Turned a quarter turn by a standard 3 mm double-bit key (DIN 43668) with up to 3 Nm, this part passes the motion through an outdoor cabinet's door to a cam inside, and no water may follow it (IP66). It turns in a fixed housing: from the pocket's floor, the pocket is 16.6 mm wide, widens 2° per side and reaches 10 mm out to the seat of the housing's head, which stands about 5 mm further; a 60° stop lug, 2.5 mm high, fills the pocket outside radius 6.7 mm, and a 12 mm bore runs 14.26 mm inwards. The cam is 2.66 mm thick with an 8.2 mm square hole and comes with an M6 x 14 screw and a 1.5 mm spring washer; 2,000 sets are made a year.

Keyway, square and the stop's recess have the 2° of draft that suits a zinc die casting. Upright walls in the recess would drag on the die, so they open 2° towards the head's base, 0.1 mm over their height of 2.75 mm. The recess has its 150° at the top and is wider below, so the draft takes nothing off the turn. Journal, O-ring groove and thread are cut on the lathe, and the part is plated.

The head is 16.1 mm wide at its base and 13 mm high, so it ends below the housing's rim. A 150° recess round the 60° lug gives the 90° turn. The keyway is 9 mm deep, with a 3 mm pin to centre the key.

The journal is 11.9 mm, for 0.1 mm of play in the bore. A 9.6 mm groove, 5 mm from the floor, takes an O-ring of 1.5 mm cord and squeezes it 20%.

The journal is 14.5 mm long, 0.25 mm more than the bore, so the cam tightens against its shoulder and not against the housing. The 8 mm square below it is 2.4 mm long, less than the cam's thickness, so the screw clamps the cam.

The M6 hole is blind. Its drill point stops 2 mm short of the keyway's floor, which closes the only way through the middle.

The model, in CadQuery:

```python
"""Latch insert."""

from math import cos, radians, sin, tan
import cadquery as cq

DEPTH = 189
SHEET = 1.21  # the nearest stock to 1 mm that holds clinch nuts
PLUG_LIP = 1
SEALED = 0.8
DOOR_RIM = 15.5
DOOR_GAP = 7
POCKET_D = 16.6
POCKET_FLOOR = 10
DRAFT = 2
STOP_R, STOP_HIGH, STOP_ANGLE, TURN = 6.7, 2.5, 60, 90
INSERT_HIGH, JOURNAL, LATCH_PLAY = 13, 11.9, 0.25
KEY_PIN, KEY_ROUND, KEY_SLOT, KEY_DEEP = 3, 8, (13.5, 2.8), 9  # 3 mm double-bit key, DIN 43668
RING_AT = 5
GROOVE_D = 9.6
GROOVE_W = 2
SQUARE, SQUARE_LONG, CAM_THREAD, CAM_TAPPED, CAM_DRILLED = 8, 2.4, 6, 15.7, 17.4
BACK = PLUG_LIP
FRONT = BACK + DEPTH
DOOR_FACE = FRONT + DOOR_GAP + DOOR_RIM
LATCH_SEAT = DOOR_FACE + SEALED
CAM_FACE = FRONT - SHEET
JOURNAL_LONG = LATCH_SEAT - CAM_FACE - POCKET_FLOOR


def sector(inner, outer, angle, high):
    """The room outside a radius, about +y. It has its size at the top and opens by the draft towards z = 0."""
    s, c = sin(radians(angle / 2)), cos(radians(angle / 2))
    wider = high * tan(radians(DRAFT))
    tip = -wider / s  # brings the sides in line with the axis at the top
    core = cq.Workplane("XY").circle(inner - wider).extrude(high, taper=-DRAFT)
    return (
        cq.Workplane("XY")
        .polyline([(0, tip), (outer * s, outer * c + tip), (outer * s, outer), (-outer * s, outer), (-outer * s, outer * c + tip)])
        .close()
        .extrude(high, taper=DRAFT)
        .cut(core)
    )


def tapped_hole(thread, tapped, drilled):
    """A blind hole of 1 mm pitch, from z = 0 upward."""
    core = (thread - 1) / 2
    return (
        cq.Workplane("XZ")
        .polyline([(0, 0), (thread / 2, 0), (thread / 2, tapped), (core, tapped), (core, drilled), (0, drilled + core / tan(radians(59)))])
        .close()
        .revolve(360, (0, 0, 0), (0, 1, 0))
    )


def make_washer(bore, outside, t):
    return cq.Workplane("XY").circle(outside / 2).circle(bore / 2).extrude(t)


insert = cq.Workplane("XY").circle(POCKET_D / 2 - LATCH_PLAY).extrude(INSERT_HIGH, taper=-DRAFT)

# room for the housing's stop over a quarter turn
stop_room = sector(STOP_R - LATCH_PLAY, POCKET_D, STOP_ANGLE + TURN, STOP_HIGH + LATCH_PLAY)
insert = insert.cut(stop_room.rotate((0, 0, 0), (0, 0, 1), 90))

# the keyway
key_top = cq.Workplane("YX", origin=(0, 0, INSERT_HIGH))
insert = (
    insert
    .cut(key_top.circle(KEY_ROUND / 2).extrude(KEY_DEEP, taper=DRAFT))
    .cut(key_top.rect(*KEY_SLOT).extrude(KEY_DEEP, taper=DRAFT))
)
pin = (
    cq.Workplane("XY", origin=(0, 0, INSERT_HIGH - KEY_DEEP))
    .circle(KEY_PIN / 2)
    .extrude(KEY_DEEP - 1, taper=DRAFT)
)
insert = insert.union(pin)
insert = insert.faces("|Z").faces(">Z[2]").edges().fillet(0.4)

journal = cq.Workplane("XY").circle(JOURNAL / 2).extrude(-JOURNAL_LONG)
groove = make_washer(GROOVE_D, JOURNAL, GROOVE_W).translate((0, 0, -RING_AT - GROOVE_W / 2))
insert = insert.union(journal).cut(groove)

square = (
    cq.Workplane("YX", origin=(0, 0, -JOURNAL_LONG))
    .placeSketch(cq.Sketch().rect(SQUARE, SQUARE).vertices().fillet(0.8))
    .extrude(SQUARE_LONG, taper=DRAFT)
)
cam_hole = tapped_hole(CAM_THREAD, CAM_TAPPED, CAM_DRILLED).translate((0, 0, -JOURNAL_LONG - SQUARE_LONG))
insert = insert.union(square).cut(cam_hole)

result = insert
```
